This is the back shell of the outdoor half of a magnetic window cleaner. A safety cord hangs the half from it. Datum: centre of the glass face, Z away from the glass, +Y to the trailing edge.

- Tray below: outline 150 × 95 mm, corners R20.5, seam at Z 9.6. Its lip stands 2 mm above the seam, 1.3 mm inside the outline.
- 2.9 mm thread-forming screws come up through the tray at (±30, 38), reaching 8 mm past the seam, and at (±62, 6), (±56, −32.5) and (0, −32.5), reaching 6.5 mm.
- A loose steel plate, 100 × 30 mm, centred at Y −3.6, has its top at Z 10.5, level with the tray's rim round it. Keep it down.
- The tray's blade channel rises to Z 9 between Y 18.5 and 28.5.
- Cord 2.5 mm, load 200 N; its knot must not stand proud.
- Nothing beyond Z 25. Rain, sun, soapy water; visible face without fixings.
- 100,000 a year.

The cover is a gloss ASA moulding, parted at the seam, so its visible face needs no finishing. Plain ABS turns brittle in the sun, and this cover carries the cord. ASA stands the sun far better, shrinks about as much and suits the same mould. Walls are about 2 mm. A 1.1 mm skirt drops over the tray's lip with 0.2 mm of play.

The back is domed 4 mm to a level middle at Z 22.5, inside the 25 mm limit. Cross ribs and two long ribs stiffen it. The middles of the long ribs come down to Z 10.5, onto the plate and its rim, and shut the plate in.

Seven 6.4 mm bosses take the screws, each tied to a wall. The taller ones are cored deeper against sink.

The cord's knot sits in a pocket, 20 × 17 mm, sunk to Z 14.8. Two 3.5 mm holes with eased mouths lead the cord round the bridge between them. A rounded rib, 4.2 mm wide and 3.1 mm high, carries that bridge and gives the cord a soft turn. It ends at Z 9.7, clear of the blade channel. The pocket's rim is rounded to 1 mm, because the cord bends over it where it leaves toward +Y, and can chafe on a sharp one. The 200 N still has to be proved by test.

The model, in FreeCAD:

```python
"""Outer cover, moulded in ASA: it carries the safety cord, out in the sun."""

import math
import FreeCAD as App
import Part
from FreeCAD import Vector

LENGTH, WIDTH, CORNER = 150, 95, 20.5
SEAM_Z = 9.6
EDGE_Z, BEVEL, BLEND, DOME = 18.5, 1.2, 0.5, 4  # top of the cover's bevel, and the dome that rises from it
FLAT_L, FLAT_W, FLAT_R = 56, 38, 12  # the level middle of the dome
HALF = EDGE_Z + DOME  # height of the dome's level middle
WALL = 2
SIDE = 2.3
RIB = 1.2
INSIDE_R = 0.8
DRAFT = 1
RIB_DRAFT = 0.5
SKIRT = 1.1
LIP = 2
LEAD_IN = 0.3
LATCH_PLAY = 0.25  # room above the tray's lip
MAGNET_L = 40
MAGNET_T = 6
MAGNET_PITCH = 60
POCKET_Z = 0.8
POCKET_FLOOR = 1.2
MAGNET_Z = POCKET_Z + POCKET_FLOOR
PLATE_L = MAGNET_PITCH + MAGNET_L
PLATE_T = 2.5
PLATE_Z = MAGNET_Z + MAGNET_T
RIM_Z = PLATE_Z + PLATE_T  # the rim round the pockets locates the plate
COVER_RIBS = [-42, -12, 12, 42]
RIB_Z = 14.3
LONG_RIBS, LONG_RIB, LONG_RIB_Z = [-12.3, 12.3], 1.3, 12.8  # deeper ones, whose middles come down to the plate and its rim
PAD_Y = -32.5
SPONGE_PITCH = 56
SCREW_L = 9.5
CLAMP = 1.5
TIP_ROOM = 0.6
PILOT = 2.3
BOSS_D = 6.4
REAR_SCREW_X, REAR_SCREW_Y, SIDE_SCREW_X, SIDE_SCREW_Y = 30, 38, 62, 6
REAR_SCREWS = [(s * REAR_SCREW_X, REAR_SCREW_Y) for s in (-1, 1)]
SIDE_SCREWS = [(s * SIDE_SCREW_X, SIDE_SCREW_Y) for s in (-1, 1)]
PAD_SCREWS = [(s * SPONGE_PITCH, PAD_Y) for s in (-1, 0, 1)]
CARRIER_SCREWS = SIDE_SCREWS + PAD_SCREWS
SCREWS = REAR_SCREWS + CARRIER_SCREWS
CORD_HOLE, ANCHOR_Y, ANCHOR_L, ANCHOR_W, ANCHOR_Z, ANCHOR_PITCH = 3.5, 33, 20, 17, 14.8, 11
ANCHOR_HOLES = [(s * ANCHOR_PITCH / 2, ANCHOR_Y - 3) for s in (-1, 1)]
SADDLE_W, SADDLE_H = 4.2, 3.1
ANCHOR_RIM_R = 1  # the cord bends over the pocket's rim on its way out

X_AXIS, Z_AXIS = Vector(1, 0, 0), Vector(0, 0, 1)


def corners(length, width, radius):
    """Centres of a rounded rectangle's corners, each with the angle at which its arc starts."""
    x, y = length / 2 - radius, width / 2 - radius
    return [(x, y, 0), (-x, y, 90), (-x, -y, 180), (x, -y, 270)]


def oblong(z, length, width, radius):
    """The outline of a rounded rectangle at height z."""
    arcs = [Part.makeCircle(radius, Vector(x, y, z), Z_AXIS, turn, turn + 90) for x, y, turn in corners(length, width, radius)]
    edges = []
    for arc, following in zip(arcs, arcs[1:] + arcs[:1]):
        edges += [arc, Part.makeLine(arc.Vertexes[-1].Point, following.Vertexes[0].Point)]
    return Part.Wire(edges)


def body_plan(inset=0):
    """Length, width and corner radius of the body."""
    return LENGTH - 2 * inset, WIDTH - 2 * inset, CORNER - inset


def anchor_plan(outset=0):
    """Length, width and corner radius of the cord anchor."""
    return ANCHOR_L + 2 * outset, ANCHOR_W + 2 * outset, 3 + outset


def level(part, z):
    """The edges of a part that lie at height z."""
    return [e for e in part.Edges if all(abs(p.z - z) < 1e-3 for p in e.discretize(3))]


def dome(edge_z, inset):
    """The cover's dome, a parabola from its edge to the level middle."""
    sections = []
    for t in (0, 0.25, 0.5, 0.75, 1):
        length, width, radius = (edge + (middle - edge) * t for edge, middle in zip(body_plan(inset), (FLAT_L, FLAT_W, FLAT_R)))
        sections.append(oblong(edge_z + DOME * t * (2 - t), length, width, radius + CORNER * t * (1 - t)))
    return Part.makeLoft(sections, True, False, False, 8)


def lean(height, angle=DRAFT):
    return height * math.tan(math.radians(angle))


def wedge(length, width, height, inset_x, inset_y):
    """A block on the origin whose sides lean in by the insets at its top."""
    x, y = length / 2, width / 2
    block = Part.makeWedge(-x, 0, -y, inset_y - y, inset_x - x, x, height, y, y - inset_y, x - inset_x)
    return block.rotated(Vector(), X_AXIS, 90)


def drafted(z, length, width, radius, height, taper=DRAFT, at=(0, 0)):
    """A rectangle at height z, rounded if it has a radius, drawn up or down to a narrower end."""
    h = abs(height)
    inset = lean(h, taper)
    if radius:
        blocks = [wedge(length, width - 2 * radius, h, inset, 0), wedge(length - 2 * radius, width, h, 0, inset)]
        for x, y, turn in corners(length, width, radius):
            quarter = Part.makeCone(radius, radius - inset, h, Vector(), Z_AXIS, 90)
            blocks.append(quarter.rotated(Vector(), Z_AXIS, turn).translated(Vector(x, y, 0)))
        solid = blocks[0].multiFuse(blocks[1:]).removeSplitter()
    else:
        solid = wedge(length, width, h, inset, inset)
    if height < 0:
        solid = solid.rotated(Vector(), X_AXIS, 180)
    return solid.translated(Vector(at[0], at[1], z))


def pilots(z, depth, spots):
    """Cored pilot holes of the screws, each with a lead-in."""
    r = PILOT / 2
    points = [(0, 0), (r + LEAD_IN, 0), (r, LEAD_IN), (r - lean(depth, 0.6), depth), (0, depth), (0, 0)]
    profile = Part.Face(Part.makePolygon([Vector(x, 0, h) for x, h in points]))
    hole = profile.revolve(Vector(), Z_AXIS, 360)
    return [hole.translated(Vector(x, y, z)) for x, y in spots]


def cover_ribs(across):
    ribs = [drafted(HALF, RIB, WIDTH, 0, RIB_Z - HALF, RIB_DRAFT, (x, 0)) for x in across]
    for y in LONG_RIBS:
        ribs.append(drafted(HALF, LENGTH, LONG_RIB, 0, LONG_RIB_Z - HALF, RIB_DRAFT, (0, y)))
        ribs.append(drafted(HALF, PLATE_L, LONG_RIB, 0, RIM_Z - HALF, RIB_DRAFT, (0, y)))
    return ribs


def cover_shell(ribs):
    """The cover without its cord anchor: wall, bevel, dome, rebate, screw bosses, and ribs that stiffen it and shut the backing plate in."""
    wall_h, room_h = EDGE_Z - BEVEL - SEAM_Z, EDGE_Z - WALL - SEAM_Z
    tie, tie_z, depth = LENGTH / 2 - SPONGE_PITCH, EDGE_Z + 1, SCREW_L - CLAMP + TIP_ROOM
    at_ends, at_sides = SIDE_SCREWS + PAD_SCREWS[::2], REAR_SCREWS + PAD_SCREWS[1:2]

    room = drafted(SEAM_Z, *body_plan(SIDE), room_h)
    room = room.fuse(dome(EDGE_Z - WALL, SIDE + lean(room_h)))
    room = room.makeFillet(INSIDE_R, level(room, EDGE_Z - WALL))
    room = room.fuse(drafted(SEAM_Z, *body_plan(SKIRT), LIP + LATCH_PLAY))
    boss_h = HALF - SEAM_Z
    inner = [Part.makeCone(BOSS_D / 2 - lean(boss_h, RIB_DRAFT), BOSS_D / 2, boss_h, Vector(x, y, SEAM_Z)) for x, y in SCREWS]
    inner += cover_ribs(ribs)
    # Each boss is tied to a wall
    inner += [drafted(tie_z, tie, LONG_RIB, 0, RIB_Z - tie_z, RIB_DRAFT, (x + math.copysign(tie / 2 + 2, x), y)) for x, y in at_ends]
    inner += [drafted(tie_z, LONG_RIB, tie, 0, RIB_Z - tie_z, RIB_DRAFT, (x, y + math.copysign(tie / 2 + 2, y))) for x, y in at_sides]
    room = room.cut(inner[0].multiFuse(inner[1:]).removeSplitter())

    shell = drafted(SEAM_Z, *body_plan(), wall_h)
    shell = shell.fuse(drafted(EDGE_Z - BEVEL, *body_plan(lean(wall_h)), BEVEL, 45))
    shell = shell.makeFillet(BLEND, level(shell, EDGE_Z - BEVEL))
    shell = shell.fuse(dome(EDGE_Z, lean(wall_h) + BEVEL))
    shell = shell.cut(room)
    # The bosses along the sides stand higher in the dome, and are cored deeper against sink
    for spots, deeper in ((at_ends, 0), (REAR_SCREWS, 0.7), (PAD_SCREWS[1:2], 1.4)):
        shell = shell.cut(pilots(SEAM_Z, depth + deeper, spots))
    return shell


tub = drafted(HALF, *anchor_plan(WALL), ANCHOR_Z - WALL - HALF, at=(0, ANCHOR_Y))
body = Part.Face(oblong(SEAM_Z, *body_plan(2))).extrude(Vector(0, 0, EDGE_Z - 1 - SEAM_Z))
tub = tub.common(body.fuse(dome(EDGE_Z - 1, 2)))

saddle = drafted(ANCHOR_Z - WALL, SADDLE_W, ANCHOR_W + 1.5 * WALL, 0, -SADDLE_H, at=(0, ANCHOR_Y))
saddle = saddle.makeFillet(1.2, [e for e in level(saddle, ANCHOR_Z - WALL - SADDLE_H) if abs(e.Vertexes[0].X - e.Vertexes[1].X) < 1e-6])

cover = cover_shell(COVER_RIBS)
# A sunk pocket for the knot, so that the half lies flat
cover = cover.fuse(tub)
cover = cover.cut(drafted(HALF, *anchor_plan(), ANCHOR_Z - HALF, at=(0, ANCHOR_Y)))
# Its rim, where it meets the dome, is rounded to spare the cord
rim = [
    e for e in cover.Edges
    if e.BoundBox.ZMin > ANCHOR_Z + WALL
    and abs(e.CenterOfMass.x) < ANCHOR_L / 2 + 0.1
    and abs(e.CenterOfMass.y - ANCHOR_Y) < ANCHOR_W / 2 + 0.1
]
cover = cover.makeFillet(ANCHOR_RIM_R, rim)
# Two cord holes with eased mouths; the cord turns over a round rib, which carries the bridge between them
cover = cover.cut([Part.makeCylinder(CORD_HOLE / 2, WALL, Vector(x, y, ANCHOR_Z - WALL)) for x, y in ANCHOR_HOLES])
mouths = [e for e in cover.Edges if isinstance(e.Curve, Part.Circle) and abs(e.Curve.Radius - CORD_HOLE / 2) < 0.01]
cover = cover.makeChamfer(0.5, mouths)
cover = cover.fuse(saddle)

result = cover
Part.show(result)
```
